- Link between shoulder and elbow of a welding robot; the axes are parallel, 614 mm apart.
- Datum: shoulder axis on the link's inner face; z to the elbow, x forward, y outward. This is a left-handed set: seen from outside with z up, x points to the right.
- Both drives bolt to the inner face, and their discs enter it by 4 mm. Shoulder: 132 mm disc, eight M10 and two 10 mm pins on 104 mm. Elbow: 94 mm disc, eight M8 and two 8 mm pins on 72 mm. Each disc has an open 19 mm centre bore, and screw threads that run through its 20 mm, with grease behind them.
- A 25 mm cable bundle enters from outside on the shoulder axis and leaves outside on the elbow axis.
- At y = 71: round covers of 147 mm (six M4 on 135.5) and 122 mm (six M4 on 109), and a valve shelf, 70 × 180 mm, centred at x = 18, z = 365, with M5 at ±26/±55 and 0/±77. The shelf's stay takes one M5 on the front at x = 74, y = 34, z = 290.
- Zero marks at y = 22: a drilled dot in front of the shoulder axis and one behind the elbow axis, which line up with those on the next links.
- Peak torque: 1,500 N m at the shoulder, 612 at the elbow. Keep it light.
- 400 a year.

The link must be light, stiff and hollow for the cables, so I make it a cored sand casting in A356. A welded box would need many fitted pieces round the two hubs.

Its middle is a rounded box, 98 × 56 mm, with 8 mm walls. As a plain box it has a modulus of about 52,000 mm³, so 1,500 N m gives some 30 MPa; the rounded corners raise this to nearly 40 MPa. A window under the shelf, 40 × 130 mm, lies near the neutral axis and costs little strength. It also opens the core.

Each hub has an 18 mm floor between drive and cable pocket. The screws go in from the pockets, 124 and 96 mm wide, and the covers close these. A recess of 34 mm, 1.5 mm deep, takes an O-ring of 30 × 2 that shuts in the grease at the centre bore. The discs' threads are open to the grease too, so the drive screws are set with threadlocker, which seals them.

Both sides are milled, with 2 mm of stock on their faces. Four 6.6 mm holes hold the casting for this, and the screw holes are drilled in a jig.

The model, in build123d:

```python
"""Lower arm. x and z are the brief's, but the origin lies on the shoulder axis 78 mm inward of the link's inner face, and y points inward: the brief's y is -78 - y."""

import math
from bisect import bisect
from dataclasses import dataclass, replace
from functools import cache
from itertools import accumulate
from build123d import *

X, Y, Z = Vector(1, 0, 0), Vector(0, 1, 0), Vector(0, 0, 1)
ARM_LENGTH = 614
STOCK = 2  # on the machined faces of castings
DRAFT = 1.5
LEAD = 0.5  # chamfer on seats
THREADS = {3: (0.5, 2.5, 3.4, 6.5), 4: (0.7, 3.3, 4.5, 8), 5: (0.8, 4.2, 5.5, 10), 6: (1, 5, 6.6, 11), 8: (1.25, 6.8, 9, 14),
           10: (1.5, 8.5, 11, 18), 12: (1.75, 10.2, 13.5, 20), 16: (2, 14, 18, 26), 20: (1.5, 18.5, 22, 33)}
POINT = math.tan(math.radians(20))  # height of a 140 degree drill point over its radius


def on(origin, normal):
    """The plane of a face whose normal points out of the metal."""
    return Plane(origin, x_dir=Y if abs(Vector(normal).X) > 0.9 else X, z_dir=normal)


def up(z, x=0, y=0):
    return on((x, y, z), Z)


def down(z, x=0, y=0):
    return on((x, y, z), -Z)


def circle_of(diameter, count, start=0):
    return at_angles(diameter, [start + 360 * k / count for k in range(count)])


def at_angles(diameter, angles):
    return [(diameter / 2 * math.cos(math.radians(a)), diameter / 2 * math.sin(math.radians(a))) for a in angles]


def corners_of(width, height):
    return [(i * width / 2, j * height / 2) for i, j in ((1, 1), (-1, 1), (-1, -1), (1, -1))]


def outline(*corners):
    """A face through corners (u, v) or (u, v, radius)."""
    runs = []
    for before, corner, after in zip(corners[-1:] + corners[:-1], corners, corners[1:] + corners[:1]):
        here, radius = Vector(*corner[:2]), corner[2] if len(corner) > 2 else 0
        a, b = ((Vector(*p[:2]) - here).normalized() for p in (before, after))
        half = math.radians(a.get_angle(b)) / 2
        reach = radius / math.tan(half)
        runs.append([here + a * reach, here + (a + b).normalized() * (radius / math.sin(half) - radius), here + b * reach] if radius else [here])
    edges = []
    for run, following in zip(runs, runs[1:] + runs[:1]):
        if len(run) == 3:
            edges.append(Edge.make_three_point_arc(*run))
        if (run[-1] - following[0]).length > 1e-6:
            edges.append(Edge.make_line(run[-1], following[0]))
    face = Face(Wire(edges))
    return face if face.normal_at().Z > 0 else -face


def rounded_rectangle(width, height, radius):
    if width == height == 2 * radius:
        return Face(Wire.make_circle(radius))
    return outline(*[(u, v, radius) for u, v in corners_of(width, height)])


def prism(face, plane, height, taper=0, mode=Mode.ADD):
    """Extrudes a sketch from a plane; with taper it narrows as it goes."""
    if taper:
        return loft([plane * face, plane.offset(height) * inset(face, abs(height) * math.tan(math.radians(taper)))], ruled=True, mode=mode)
    return extrude(plane * face, height, dir=plane.z_dir, mode=mode)


def inset(face, distance):
    smaller = Face(face.outer_wire().offset_2d(-distance))
    return smaller if smaller.normal_at().Z > 0 else -smaller


def spun(profile):
    """The solid of a profile (radius, z) or (radius, z, corner radius) about the z axis."""
    return Solid.revolve(Plane.XZ * outline(*profile), 360, Axis.Z)


def turn(profile, plane=Plane.XY, mode=Mode.ADD):
    return revolve(plane * (Plane.XZ * outline(*profile)), Axis(plane.origin, plane.z_dir), mode=mode)


@dataclass(frozen=True)
class Cut:
    """A machined feature, square to the face it starts from."""
    face: Plane

    def at(self, place):
        return replace(self, face=Plane(place * self.face.location))

    @property
    def places(self):
        return [self.face.location * Pos(*p) for p in self.points]

    def spread(self, solid):
        return [solid.moved(place) for place in self.places]


@dataclass(frozen=True)
class Bore(Cut):
    """Round steps (diameter, depth), widest first; a third value "fit" marks a seat with a lead-in. Metal up to above is cleared too."""
    steps: list
    above: float = STOCK + 1
    points: tuple = ((0, 0),)

    def solids(self):
        profile, top = [(0, self.above)], None
        for d, depth, *fit in self.steps:
            if fit:
                mouth = top or 0
                profile += [(d / 2 + LEAD, self.above)] * (top is None) + [(d / 2 + LEAD, mouth), (d / 2, mouth - LEAD)]
            else:
                profile.append((d / 2, self.above if top is None else top))
            profile.append((d / 2, top := -depth))
        return self.spread(spun(profile + [(0, top)]))


@dataclass(frozen=True)
class Pocket(Cut):
    width: float
    height: float
    radius: float
    depth: float
    above: float = STOCK + 1
    points: tuple = ((0, 0),)
    turns: tuple = (0,)  # about the face's origin

    @property
    def places(self):
        return [self.face.location * Rot(0, 0, angle) * Pos(*p) for angle in self.turns for p in self.points]

    def solids(self):
        return self.spread(Solid.extrude(Pos(0, 0, self.above) * rounded_rectangle(self.width, self.height, self.radius), -Z * (self.above + self.depth)))


@dataclass(frozen=True)
class Holes(Cut):
    """Drilled holes. kind: "drill", "ream" or "tap"; sunk: a counterbore (diameter, height above the face); cone: the diameter of a countersink."""
    points: list
    d: float
    depth: float
    kind: str = "drill"
    through: bool = False
    sunk: tuple = ()
    above: float = 0
    point: float = POINT
    cone: float = 0

    @property
    def drill(self):
        return THREADS[self.d][1] if self.kind == "tap" else self.d

    @property
    def drilled(self):
        return self.depth + (2.5 * THREADS[self.d][0] if self.kind == "tap" and not self.through else 0)

    def solids(self):
        r, core = self.d / 2, self.drill / 2
        head = [(0, self.sunk[1]), (self.sunk[0] / 2, self.sunk[1]), (self.sunk[0] / 2, 0), (r, 0)] if self.sunk else [(0, self.above), (r, self.above)]
        if self.cone:
            head = [(0, self.above), (self.cone / 2 + self.above, self.above), (r, r - self.cone / 2)]
        foot = [(core, -self.depth), (core, -self.drilled)] if self.drilled > self.depth else []
        return self.spread(spun(head + [(r, -self.depth)] + foot + [(0, -self.drilled - (0 if self.through else core * self.point))]))

    def listed(self):
        """As the threads of a piece."""
        place = lambda p, z: list((self.face.location * Pos(*p, z)).position)
        return [{"male": False, "d": self.d, "pitch": THREADS[self.d][0], "from": place(p, 0), "to": place(p, -self.depth)} for p in self.points]


@dataclass(frozen=True)
class Screws(Cut):
    """A pattern of screws whose heads bear on face; grip is what they clamp."""
    points: list
    d: int
    length: float
    grip: float
    kind: str = "ISO4762"

    def clearance(self, sunk=0, depth=0):
        return Holes(self.face, self.points, THREADS[self.d][2], depth or self.grip, through=True, sunk=(THREADS[self.d][3], sunk) if sunk else ())

    def tapped(self, through=0):
        return Holes(self.face.offset(-self.grip), self.points, self.d, through or self.length - self.grip + 2 * THREADS[self.d][0], "tap", bool(through))

    @property
    def size(self):
        return f"{self.kind} M{self.d}x{self.length}"


@dataclass(frozen=True)
class Dowels(Cut):
    """Pins across a joint, in reamed holes on both sides: seated to depth behind face, and standing out into its mate."""
    points: list
    d: float
    length: float
    depth: float

    @property
    def places(self):
        return [self.face.location * Pos(*p, -self.depth) for p in self.points]

    def seats(self, through=0):
        return Holes(self.face, self.points, self.d, through or self.depth, "ream", bool(through))

    def mates(self, through=0):
        return Holes(Plane(self.face.location * Rot(180, 0, 0)), [(u, -v) for u, v in self.points], self.d, through or self.length - self.depth + 1, "ream", bool(through))

    @property
    def size(self):
        return f"ISO2338 {self.d}x{self.length}"


def zero_mark(point, normal):
    """A drilled dot. It lines up with the one on the next link at the joint's zero, from which the encoder's turns are counted again."""
    return Holes(on(point, normal), [(0, 0)], 3, 1.5, above=1, point=math.tan(math.radians(31)))


def cut(*features):
    """Takes machined features out of the piece that is being built."""
    for feature in features:
        add(feature.solids(), mode=Mode.SUBTRACT)


def section(x, y0, y1, z0, z1, n, mid, slope, side):
    """The outline across X at x: y0 to y1 wide at height mid, z0 to z1 high. n: 2 an ellipse, 3 full, 6 nearly square; (above, below) if they differ. Both halves lean in from mid by slope, the draft."""
    y, half, edges = (y0 + y1) / 2, (y1 - y0) / 2, []
    for high, power in zip((z1 - mid, z0 - mid), n if isinstance(n, tuple) else (n, n)):
        if abs(high) < 1e-6:
            edges.append(Edge.make_line((x, y1, mid), (x, y0, mid)))
            continue
        lean = min(slope * abs(high), 0.6 * half)
        turns = [k * math.pi / 400 for k in range(401)]
        rise = [abs(math.sin(t)) ** (2 / power) if 0 < k < 400 else 0 for k, t in enumerate(turns)]
        fine = [Vector(x, y + (half - lean * r) * math.copysign(abs(math.cos(t)) ** (2 / power), math.cos(t)), mid + high * r) for t, r in zip(turns, rise)]
        run = [0, *accumulate((b - a).length for a, b in zip(fine, fine[1:]))]
        spots = [(bisect(run, s := run[-1] * k / 12) - 1, s) for k in range(1, 12)]
        points = [fine[0], *(fine[i] + (fine[i + 1] - fine[i]) * ((s - run[i]) / (run[i + 1] - run[i])) for i, s in spots), fine[-1]]
        ways = [Vector(0, -lean, way * high).normalized() * (run[-1] / 12) for way in (1, -1)]
        edges.append(Edge.make_spline(points, ways, parameters=list(range(13)), scale=False))
    return Wire([edges[side < 0], Edge.make_line((x, y0, mid), (x, y1, mid))] if side else edges)


def rounded(s, depth, how):
    """Rows that close the end s over depth: a "dome", a barrel about "y" or "z" (which narrows at its tip, for draft), or "flat" with an edge of that radius."""
    x, y0, y1, z0, z1, n, mid = s
    y, out = (y0 + y1) / 2, []
    for f in (0.12, 0.2, 0.3, 0.4, 0.5, 0.6, 0.7, 0.8, 0.87, 0.93, 0.97, 0.99, 1):
        fy, fz = {"dome": (f, f), "y": (1, f), "z": (f, 1 - (1 - f) ** 4 * 1.3), "flat": (1, 1)}[how]
        edge = abs(depth) * (1 - f) * (how == "flat")
        out.append((x + depth * (1 - math.sqrt(1 - f * f)), y + (y0 - y) * fy + edge, y + (y1 - y) * fy - edge, mid + (z0 - mid) * fz + edge, mid + (z1 - mid) * fz - edge, n, mid))
    return out


def even(rows):
    """Rows at even steps, on curves that pass through the given ones and never overshoot them: a loft through uneven sections bulges."""
    flat = [(*r[:5], *(r[5] if isinstance(r[5], tuple) else (r[5], r[5])), r[6]) for r in rows]
    steps = [math.hypot(b[0] - a[0], max(abs(v - u) for u, v in zip(a[1:5], b[1:5]))) for a, b in zip(flat, flat[1:])]
    rates = [[(v - u) / h for u, v in zip(a, b)] for a, b, h in zip(flat, flat[1:], steps)]
    slopes = [rates[0], *([2 * p * q / (p + q) if p * q > 0 else 0 for p, q in zip(a, b)] for a, b in zip(rates, rates[1:])), rates[-1]]
    out, count = [], min(max(round(sum(steps) / 15), 20), 40)
    for i in range(count):
        s, k = i * sum(steps) / (count - 1), 0
        while k < len(steps) - 1 and s > steps[k]:
            s, k = s - steps[k], k + 1
        t, h = s / steps[k], steps[k]
        r = [(1 + 2 * t) * (1 - t) ** 2 * a + t * (1 - t) ** 2 * h * p + t * t * (3 - 2 * t) * b + t * t * (t - 1) * h * q for a, b, p, q in zip(flat[k], flat[k + 1], slopes[k], slopes[k + 1])]
        out.append((*r[:5], (r[5], r[6]), r[7]))
    return out


def laid(rows, wall, start, end, past):
    rows = [(*r[:5], r[5] if len(r) > 5 else 2.5, r[6] if len(r) > 6 else (r[3] + r[4]) / 2) for r in rows]
    if wall:
        slope = lambda k, i: (rows[min(k + 1, len(rows) - 1)][i] - rows[max(k - 1, 0)][i]) / (rows[min(k + 1, len(rows) - 1)][0] - rows[max(k - 1, 0)][0])
        rows = [(r[0], *(r[i] + wall * math.hypot(1, slope(k, i)) * (1 if i % 2 else -1) for i in range(1, 5)), *r[5:]) for k, r in enumerate(rows)]
    for way, how in ((1, start), (-1, end)):
        first, rest = (rows[0], rows[1:]) if way > 0 else (rows[-1], rows[-2::-1])
        first = (first[0] + way * (wall if how else -past * bool(wall)), *first[1:])
        rows = ((rounded(first, way * max(how[0] - wall, 1), how[1]) if how else [first]) + rest)[::way]
    return even(rows)


def body(rows, wall=0.0, start=None, end=None, side=0, past=1.0, draft=1.5, at=Plane.XY):
    """A smooth solid along X through rows (x, y0, y1, z0, z1, n, mid); n and mid may be left off; mid = z0 (a flat bottom) is for solid bodies with square or dome ends only.
    start, end: (depth, "dome", "y", "z" or "flat") closes that end inside the first or last x, round or with an edge radius, and the next row lies further in than depth; None cuts it square and leaves it open.
    With wall: the room inside, which runs past an open end. side: 1 or -1 gives only what lies above or below mid; a room then reaches 1 past it, so that a half shell is the one less the other. at: where X, Y and Z lie."""
    rows = [(*r[:6], r[6] - side * bool(wall)) for r in laid(rows, wall, start, end, past)]
    near = [(rows[max(k - 1, 0)], rows[min(k + 1, len(rows) - 1)]) for k in range(len(rows))]
    steep = [min(math.hypot(1, max(abs(b[1] - a[1]), abs(b[2] - a[2])) / (b[0] - a[0])), 4) for a, b in near]
    return Solid.make_loft([at * section(*r, math.tan(math.radians(draft)) * s, side) for r, s in zip(rows, steep)])


@dataclass(frozen=True)
class Reducer:
    """A two-stage cycloidal reducer with its own main bearings. The carrier's face is at z = 0 and the motor lies toward +z."""
    outside: int
    pilot: int
    nose: int
    carrier: int
    length: int
    flange: tuple
    case_circle: int
    case_screw: int
    case_count: int
    output_circle: int
    output_screw: int
    crank_circle: int
    motor_z: int
    bore: int = 0

    def case_screws(self, length):
        """From the output side, into the housing behind the flange."""
        return Screws(down(self.flange[0]), circle_of(self.case_circle, self.case_count, 180 / self.case_count), self.case_screw, length, self.flange[1] - self.flange[0])

    def output_screws(self, length, grip):
        return Screws(down(-grip), circle_of(self.output_circle, 8, 22.5), self.output_screw, length, grip)

    def dowels(self, length=24):
        """They clock the driven link on the carrier, and share its torque with the screws."""
        return Dowels(down(0), at_angles(self.output_circle, (90, 270)), self.output_screw, length, 12)

    def output_seat(self):
        return Bore(up(SPIGOT), [(self.carrier, SPIGOT, "fit")])


SPIGOT = 4  # how far a carrier enters the link that it drives
OUTPUT_RECESS = (34, 1.5)
LARGE = Reducer(183, 156, 152, 132, 70, (24, 44), 170, 8, 12, 104, 10, 70, 112)  # shoulder, rated 600 N m
SMALL = Reducer(133, 113, 110, 94, 62, (22, 40), 123, 5, 12, 72, 8, 50, 104)  # elbow, rated 245 N m
ARM_FACE = -78  # y of the lower arm's inner face
UPRIGHT = Plane((0, 0, 0), x_dir=Z, z_dir=Y)


def hub_profile(diameter, low, high, edge):
    """A boss about the pull of its pattern, widest at the parting."""
    r, lean = diameter / 2, math.tan(math.radians(2))
    return [(0, low), (r + low * lean, low, edge), (r, 0), (r - high * lean, high, edge), (0, high)]


def wedge(face, size, pull=Y, rise=STOCK + 1):
    """All that lies behind a face square to the parting, with its stock and draft."""
    lean = size * math.tan(math.radians(DRAFT))
    profile = outline((0, rise), (size, rise - lean), (size, -600), (-size, -600), (-size, rise - lean))
    across = Plane(face.origin, x_dir=pull, z_dir=pull.cross(face.z_dir))
    return Solid.extrude(across.offset(-400) * profile, across.z_dir * 800)


ARM_PARTING, ARM_FLOOR, ARM_BACK = -112, -100, -149
ARM_ROWS = [(z, x0, x1, y0, y1, n, ARM_PARTING) for z, x0, x1, y0, y1, n in [
    (-100, -100, 100, -138, -84, 4), (20, -99, 99, -138, -84, 4), (110, -66, 82, -141, -85, 3.6), (200, -42, 70, -143, -87, 3.2), (320, -30, 68, -144, -88, 3.2),
    (440, -34, 64, -143, -87, 3.2), (530, -56, 66, -141, -85, 3.6), (600, -77, 77, -138, -84, 4), (692, -78, 78, -138, -84, 4)]]
ARM_ROOM = [(z, x0, x1, y0, y1, n, -116) for z, x0, x1, y0, y1, n in [
    (30, -44, 44, -130, -104, 3), (110, -54, 68, -133, -98, 3.2), (200, -34, 62, -135, -95, 3.2), (320, -22, 60, -136, -96, 3.2),
    (440, -26, 56, -135, -95, 3.2), (530, -42, 52, -133, -98, 3.2), (594, -32, 32, -130, -104, 3)]]  # the cables' way
ARM_HUBS = [(0, LARGE, 124, 147), (ARM_LENGTH, SMALL, 96, 122)]  # z, reducer, pocket, rim
WINDOW_FACE = on((18, ARM_BACK, 365), -Y)
WINDOW, WINDOW_PAD, SHELF_SHEET = (40, 130), (70, 180), 4
STAY_FACE, STAY_SHEET = on((74, ARM_PARTING, 290), X), 3
STAY_SCREW = Screws(STAY_FACE.offset(STAY_SHEET), [(0, 0)], 5, 10, STAY_SHEET, "ISO7380")


def arm_unit(z):
    return on((0, ARM_FACE - SPIGOT, z), Y).location


SHOULDER_OUTPUT_SCREWS = LARGE.output_screws(35, ARM_FACE - SPIGOT - ARM_FLOOR).at(arm_unit(0))
ELBOW_OUTPUT_SCREWS = SMALL.output_screws(30, ARM_FACE - SPIGOT - ARM_FLOOR).at(arm_unit(ARM_LENGTH))
CAP_SCREWS = [Screws(on((0, ARM_BACK - 2, z), -Y), circle_of((pocket + rim) / 2, 6), 4, 10, 2, "ISO7380") for z, _, pocket, rim in ARM_HUBS]
SHELF_SCREWS = Screws(WINDOW_FACE.offset(SHELF_SHEET), corners_of(52, 110) + [(0, 77), (0, -77)], 5, 12, SHELF_SHEET, "ISO7380")
ARM_CUTS = [
    *[Bore(on((0, ARM_FACE, z), Y), [(rim + 6, 0), (unit.carrier, SPIGOT, "fit"), (OUTPUT_RECESS[0], SPIGOT + OUTPUT_RECESS[1])], 5) for z, unit, _, rim in ARM_HUBS],
    *[Bore(on((0, ARM_BACK, z), -Y), [(rim + 6, 0), (pocket, ARM_FLOOR - ARM_BACK)]) for z, _, pocket, rim in ARM_HUBS],
    Pocket(WINDOW_FACE, WINDOW_PAD[0] + 6, WINDOW_PAD[1] + 6, 27, 0),
]
ARM_CLAMP_HOLES = Holes(on((0, ARM_FACE, 0), Y), [(-61, 61), (61, 61), (-49, -ARM_LENGTH - 49), (49, -ARM_LENGTH - 49)], 6.6, ARM_FACE - ARM_BACK, through=True)  # hold the casting on the router
ARM_HOLES = [SHOULDER_OUTPUT_SCREWS.clearance(), ELBOW_OUTPUT_SCREWS.clearance(), *[s.tapped() for s in (*CAP_SCREWS, SHELF_SCREWS, STAY_SCREW)],
             *[unit.dowels().mates(through=SHOULDER_OUTPUT_SCREWS.grip).at(arm_unit(z)) for z, unit, _, _ in ARM_HUBS], zero_mark((98, -100, 0), X), zero_mark((-77, -100, ARM_LENGTH), -X)]


@cache
def lower_arm_shell():
    with BuildPart() as arm:
        add(body(ARM_ROWS, start=(100, "z"), end=(78, "z"), draft=2, at=UPRIGHT))
        for z, _, _, rim in ARM_HUBS:
            turn(hub_profile(rim + 2, ARM_BACK - STOCK - ARM_PARTING, ARM_FACE + STOCK - ARM_PARTING, 1.5), on((0, ARM_PARTING, z), Y))
        for x, z in ARM_CLAMP_HOLES.points[2:]:
            turn(hub_profile(15, -26, 26, 1), on((x, ARM_PARTING, -z), Y))
        prism(rounded_rectangle(*WINDOW_PAD, 24), WINDOW_FACE.offset(-22), 22 + STOCK, DRAFT)
        add(Solid.make_cylinder(9, 16, STAY_FACE.offset(-14)) & wedge(STAY_FACE, 12, Y, 0))
    return arm.part


@cache
def lower_arm_cores():
    with BuildPart() as core:
        add(body(ARM_ROOM, at=UPRIGHT))
        for z, _, pocket, _ in ARM_HUBS:
            r, floor = pocket / 2, STOCK - ARM_FLOOR
            turn([(0, floor), (r - STOCK, floor, 3), (r - STOCK - 1.5, 180), (0, 180)], on((0, 0, z), -Y))
        prism(rounded_rectangle(*WINDOW, 16), WINDOW_FACE.offset(-26), 56, DRAFT)
    return (core.part,)


with BuildPart() as arm:
    add(lower_arm_shell())
    add(list(lower_arm_cores()), mode=Mode.SUBTRACT)
    cut(ARM_CLAMP_HOLES, *ARM_CUTS, *ARM_HOLES)

result = arm.part
```
